Design the cover over the encoder of a 42 mm square servo motor. Datums are the rear bracket's back face and the shaft's axis.

The encoder is 35.8 mm across, and its screw heads reach 18.3 back. A socket 9.5 wide, centred 10.4 above the axis, reaches 21. Four M2 threads lie on the diagonals at 17.1 radius, where the encoder is notched. Four 4.5 bolt heads stand 1.3 proud at 21.75 radius, 13° off the diagonals. The 2.5 mm hexagon key for the motor's mounting screws passes along the corners, 24 from the axis.

A 7.5 lead leaves forward and up, 58° from the axis, through a point 27.2 above it and 5.9 back. Under its clamp it carries a rubber grommet, 13.4 wide and 4 thick, and under that a crimped ferrule, 8.1 across with a 9.8 flange. The clamp lies square to the lead and presses along it, with screws 8.6 either side.

A rubber seal on the bracket is to be squeezed to 0.8. Stay within 40 back and 40 above the axis. IP65, 40 °C, parcel drops; 50,000 a year.

A dropped parcel and a sealed joint ask for a stiff, tough shell. It is injection moulded in PBT-GF30 V0 and pulled along the shaft's axis. The lead's mouth opens at the rim, so the mould needs no slides.

The body is 42 mm square, with fluted corners for the mounting screws' key. It is 26.7 mm long and has a 2 mm back wall. The 36.6 mm bore clears the encoder. Four stops, 0.8 high round the screw holes, set the seal's squeeze. The long screw holes are cored half from each end.

A gable 24 mm wide houses the lead. Its front slopes at 32° to the axis, square to the lead, and its ridge is 31 mm above the axis. Two pockets 12 deep thin its thick cheeks.

The clamp screws' pilots, 1.9 mm, stand square to the slope and so across the mould's pull. They are drilled afterwards, which saves slanted slides.

The part in build123d (millimetres):

```python
"""Encoder cover.

z = 0 is its rim, 0.8 behind the rear bracket's back face; z points back along the shaft's axis, and y up.
FRAME_AT, REAR_AT, REAR_FACE, COVER_AT, TIE_NOTCH_END, GABLE_RIDGE_AT and LENGTH are distances behind the motor's mounting face."""

import math
from build123d import *

BODY = 42
FLUTE_AT = 14.6  # from the axis to the lips of the corner flutes
REAR_FLUTE = (FLUTE_AT, 4.4)  # rear bracket and cover: clears the mounting screws' key
LIP_R = 1
FRAME_AT = 7.5
FRAME_LENGTH = 54
REAR_AT = FRAME_AT + FRAME_LENGTH
REAR_THICK = 3.5
REAR_FACE = REAR_AT + REAR_THICK
LENGTH = 92.5
TIE_CIRCLE = 43.5
TIE_ANGLE = 32
TIE_NOTCH_R = 2.5
TIE_NOTCH_END = 68
SMALL_HOLE = 2.3
SMALL_BOSS_R = 2
COVER_SCREW_R = 17.1
GASKET = 0.8  # the gap that the covers' stops leave
COVER_AT = REAR_FACE + GASKET
COVER_LENGTH = LENGTH - COVER_AT
COVER_DRAFT = 0.6
COVER_WALL = 2
COVER_BORE = 36.6
COVER_COUNTERBORE = 5.3
SEAL_RING = 0.3
COVER_SEAT = COVER_LENGTH - COVER_WALL - SEAL_RING
COVER_CORING = 3.4
EDGE_R = 0.5
GABLE_WIDE = 24
GABLE_LEAN = 2
GABLE_FOOT = 24
GABLE_SLOPE = 32
GABLE_RIDGE_AT = 77
GABLE_TAIL = 25.7
GABLE_RUN = GABLE_RIDGE_AT - COVER_AT
GABLE_RIDGE = GABLE_FOOT + GABLE_RUN * math.tan(math.radians(GABLE_SLOPE))
ROOF_SLOPE = math.degrees(math.atan2(GABLE_RIDGE - GABLE_TAIL, LENGTH - GABLE_RIDGE_AT))
LOFT_WIDE, LOFT_TOP = 12.6, 28.4  # the wires' channel in the gable
LOFT_RIB, LOFT_RIB_AT = (2, 1.6), 23.5  # the lead's ferrule sits on two ribs, under the grommet
GABLE_CORING, GABLE_CORING_AT, GABLE_CORING_DEEP = (2.4, 3.6), (9, 22.3), 12
LEAD_UP_SLOPE = 6
GROMMET_WIDE, GROMMET_END, GROMMET_HIGH, GROMMET_PROUD = 12.8, 5.2, 3.8, 0.5
CLAMP_SCREW_Y = 8.6
CLAMP_PILOT = 1.9  # drilled, as the mould has no slanted slide
CLAMP_PILOT_DEEP = 7.6


def polar(radius, angle):
    return radius * math.cos(math.radians(angle)), radius * math.sin(math.radians(angle))


def tan(angle):
    return math.tan(math.radians(angle))


def turned(points):
    """Half a section, from (radius, z) corners, to revolve about z."""
    with BuildSketch(Plane.XZ) as half:
        Polygon(*points, align=None)
    return half.sketch


def body_section(flute):
    """The square of the body, with a flute at each corner for the mounting screws."""
    (root, radius), side = flute, BODY / 2
    with BuildSketch() as section:
        Rectangle(BODY, BODY)
        with PolarLocations(0, 4):
            Polygon((root, root), (side, FLUTE_AT), (side, side), (FLUTE_AT, side), align=None, mode=Mode.SUBTRACT)
        fillet(section.vertices().sort_by_distance((0, 0))[:4], radius)
        fillet(section.vertices().sort_by_distance((0, 0))[-8:], LIP_R)
    return section.sketch


def tie_notches():
    """Room for the heads of the tie bolts, open to the side and to the flute."""
    x, y = polar(TIE_CIRCLE / 2, TIE_ANGLE)
    with BuildSketch() as notches:
        with PolarLocations(0, 4):
            with Locations((x + TIE_NOTCH_R, y + TIE_NOTCH_R)):
                RectangleRounded(4 * TIE_NOTCH_R, 4 * TIE_NOTCH_R, TIE_NOTCH_R)
    return notches.sketch


COVER_SCREWS = [polar(COVER_SCREW_R, 45 + 90 * k) for k in range(4)]
SLOPE = Plane((0, GABLE_FOOT + polar(LEAD_UP_SLOPE, GABLE_SLOPE)[1], polar(LEAD_UP_SLOPE, GABLE_SLOPE)[0]), x_dir=(0, *polar(1, 90 - GABLE_SLOPE)), z_dir=(0, *polar(1, -GABLE_SLOPE)))
NOSE_WAY = (-polar(1, GABLE_SLOPE)[0], 0, polar(1, GABLE_SLOPE)[1])  # the motor's forward, in that frame
CLAMP_SCREWS = [(0, side * CLAMP_SCREW_Y) for side in (-1, 1)]


def above_roof(drop=0):
    """The plane of the gable's roof, lowered by drop."""
    return Plane((0, GABLE_RIDGE, GABLE_RUN), z_dir=(0, *polar(1, ROOF_SLOPE))).offset(-drop)


def cover_skin():
    with BuildPart() as gable:
        with BuildSketch():
            with Locations((0, BODY / 2 - 1)):
                Trapezoid(GABLE_WIDE, GABLE_RIDGE, 90 - GABLE_LEAN, align=(Align.CENTER, Align.MIN))
        extrude(amount=COVER_LENGTH, taper=COVER_DRAFT)
        split(bisect_by=SLOPE, keep=Keep.BOTTOM)
        split(bisect_by=above_roof(), keep=Keep.BOTTOM)
        roof = gable.faces().sort_by(Axis.Y)[-1]
        fillet(roof.edges().sort_by(Axis.Z)[1:3], EDGE_R)
    with BuildPart() as skin:
        extrude(body_section(REAR_FLUTE), amount=COVER_LENGTH, taper=COVER_DRAFT)
        add(gable.part)
    return skin.part


def cover_room():
    """What the core forms: the bore between the screw bosses, the notches over the tie bolts and the coring of the lobes."""
    deep = COVER_LENGTH - COVER_WALL
    with BuildPart() as room:
        with BuildSketch():
            Circle(COVER_BORE / 2)
            with Locations(*COVER_SCREWS):
                Circle(SMALL_BOSS_R, mode=Mode.SUBTRACT)
        extrude(amount=deep, taper=COVER_DRAFT)
        with Locations(*[(x, y, deep) for x, y in COVER_SCREWS]):
            Cone(COVER_COUNTERBORE / 2 + 1, COVER_COUNTERBORE / 2 + 1.1, COVER_WALL, align=(Align.CENTER, Align.CENTER, Align.MAX), mode=Mode.SUBTRACT)
        with BuildSketch():
            add(tie_notches())
            Rectangle(BODY + 0.02, BODY + 0.02, mode=Mode.INTERSECT)
        extrude(amount=TIE_NOTCH_END - COVER_AT)
        with BuildSketch():
            with PolarLocations(TIE_CIRCLE / 2 - 0.3, 4, TIE_ANGLE):
                Circle(COVER_CORING / 2)
            with PolarLocations(TIE_CIRCLE / 2 - 2.3, 4, -TIE_ANGLE):
                SlotCenterToCenter(4, COVER_CORING)
        extrude(amount=deep - COVER_WALL, taper=COVER_DRAFT)
    return room.part


def grommet_block(tight=0):
    """The grommet's seat, or grown by tight its outside, in the slope's frame; its front stands on the plane of the rim."""
    with BuildPart() as block:
        with BuildSketch(Plane.XY.offset(GROMMET_PROUD)):
            with Locations((GROMMET_END + tight, 0)):
                Rectangle(4 * GROMMET_END, GROMMET_WIDE + 2 * tight, align=(Align.MAX, Align.CENTER))
        extrude(amount=-GROMMET_HIGH - GROMMET_PROUD, taper=GABLE_LEAN)
        split(bisect_by=Plane((-LEAD_UP_SLOPE, 0, 0), z_dir=NOSE_WAY), keep=Keep.BOTTOM)
    return block.part


def cover_loft():
    """The channel in the gable for the wires of the encoder lead, and the grommet's seat at its mouth."""
    with BuildPart() as room:
        with BuildSketch():
            with Locations((0, LOFT_TOP)):
                Rectangle(LOFT_WIDE, LOFT_TOP / 2, align=(Align.CENTER, Align.MAX))
            with Locations((-LOFT_WIDE / 2, LOFT_RIB_AT), (LOFT_WIDE / 2, LOFT_RIB_AT)):
                Rectangle(2 * LOFT_RIB[0], LOFT_RIB[1], mode=Mode.SUBTRACT)
        extrude(amount=COVER_LENGTH - COVER_WALL, taper=COVER_DRAFT)
        split(bisect_by=above_roof(COVER_WALL), keep=Keep.BOTTOM)
        add(Location(SLOPE) * grommet_block())
    return room.part


def gable_coring():
    """Two pockets in the back thin the gable's cheeks."""
    x, y = GABLE_CORING_AT
    with BuildPart() as pockets:
        with BuildSketch(Plane.XY.offset(COVER_LENGTH)):
            with Locations((-x, y), (x, y)):
                RectangleRounded(*GABLE_CORING, 1)
        extrude(amount=-GABLE_CORING_DEEP, taper=COVER_DRAFT)
    return pockets.part


def cover_screw_holes(side):
    """The half of the screw holes that is cored from the rim (side -1) or from the back (side 1)."""
    middle, seat, r = COVER_LENGTH / 2, COVER_SEAT, SMALL_HOLE / 2
    wide = r + middle * tan(COVER_DRAFT)
    corners = [(wide, -GASKET), (0, -GASKET)] if side < 0 else [(wide, seat), (COVER_COUNTERBORE / 2, seat), (COVER_COUNTERBORE / 2 + 0.05, COVER_LENGTH), (0, COVER_LENGTH)]
    with BuildPart() as pin:
        revolve(turned([(0, middle), (r, middle), *corners]), Axis.Z)
    with BuildPart() as holes:
        with Locations(*COVER_SCREWS):
            add(pin.part)
    return holes.part


def cover_moulding():
    with BuildPart() as cover:
        add(cover_skin())
        add(cover_room(), mode=Mode.SUBTRACT)
        # Stops that limit the gasket's squeeze
        with BuildSketch():
            with Locations(*COVER_SCREWS):
                Circle(SMALL_BOSS_R)
        extrude(amount=-GASKET)
        add(cover_loft(), mode=Mode.SUBTRACT)
        add(gable_coring(), mode=Mode.SUBTRACT)
        for side in (-1, 1):
            add(cover_screw_holes(side), mode=Mode.SUBTRACT)
    return cover.part


with BuildPart() as cover:
    add(cover_moulding())
    with Locations(SLOPE):
        with Locations(*CLAMP_SCREWS):
            Hole(CLAMP_PILOT / 2, CLAMP_PILOT_DEEP)

result = cover.part
```
